A stepper driver chip on a small circuit board gives off 6 W and needs cooling in still air, in an open-sided bay. Datum: the chip's cooling face is y = 0, the board's top is z = 0, and x = 0 is the chip's middle.

- The chip is 38 mm wide and stands from z = 4 to 19. It has 3.4 mm holes at x = ±16.5, z = 12.
- The board is 1.6 mm thick, with 3.2 mm holes at x = ±8.25, y = 3 for holding the cooler from below.
- The board's own screw heads leave 46 mm free across x.
- A deck lies 61 mm above the board.
- There is no fan; warm air leaves at the open sides.
- Yearly need: 12.

Six watts without a fan call for surface and upright channels. A finned 6063-T6 section, sawn to 45 mm and stood on end, gives both; drilling and tapping finish it. Black anodising helps it radiate.

Eight fins, 1.5 mm thick at 5.5 mm pitch, make it 40 mm wide, so it covers the chip and clears the board's screws. The fins stand 18 mm out from a 6 mm back. The cooled surface is about 340 mm × 45 mm = 153 cm². At an assumed 6 W/m²K that means a rise of some 65 K, to be measured at full current. In a 25 °C room the fins then reach about 90 °C, and bare metal burns skin at a short touch from about 70 °C. The bay's open sides let fingers in, so a hot-surface sign is asked of the designer of the deck above: for each cooler a yellow triangle sticker (ISO 7010 W017), 25 mm a side, on top of the deck at the open edge nearest the fins. It must be on before the cooler is first used, and the cooler must cool down before anyone reaches in.

The chip's two M3 holes fall midway between fins, where the 4 mm gap lets them run straight through the back. Two more M3 holes enter the back from below, 6 mm threaded and 8 mm drilled, and end short of the chip's holes.

CAD program (build123d, mm):

```python
"""Driver sink."""

from build123d import *

PITCH = {2: 0.4, 3: 0.5, 4: 0.7, 5: 0.8, 6: 1}
FIN_PITCH, FIN_T, SINK_BACK = 5.5, 1.5, 6
SINK_THREAD, SINK_DRILL = 6, 8  # screws from under the board
DRIVER_FINS = (8, 24)
DRIVER_SINK_H = 45
CHIP_SCREW_Z = 12
SINK_FEET = [(-1.5 * FIN_PITCH, SINK_BACK / 2), (1.5 * FIN_PITCH, SINK_BACK / 2)]
CHIP_SCREWS = (-3 * FIN_PITCH, 3 * FIN_PITCH)


def fin_outline(fins):
    (count, depth), points = fins, []
    for k in range(count):
        x = ((count - 1) / 2 - k) * FIN_PITCH
        points += [(x + FIN_T / 2, SINK_BACK if k else 0), (x + FIN_T / 2, depth), (x - FIN_T / 2, depth), (x - FIN_T / 2, SINK_BACK if k < count - 1 else 0)]
    return points


fins = DRIVER_FINS
height = DRIVER_SINK_H
screws = CHIP_SCREWS
screw_z = CHIP_SCREW_Z

with BuildPart() as sink:
    with BuildSketch():
        Polygon(*fin_outline(fins), align=None)
    extrude(amount=height)
    with Locations(*[Location((x, 0, screw_z), (90, 0, 0)) for x in screws]):
        Hole(3 / 2)
    with Locations(*[Location((x, y, 0), (180, 0, 0)) for x, y in SINK_FEET]):
        Hole(3 / 2, SINK_THREAD)
        Hole((3 - PITCH[3]) / 2, SINK_DRILL)

result = sink.part
```
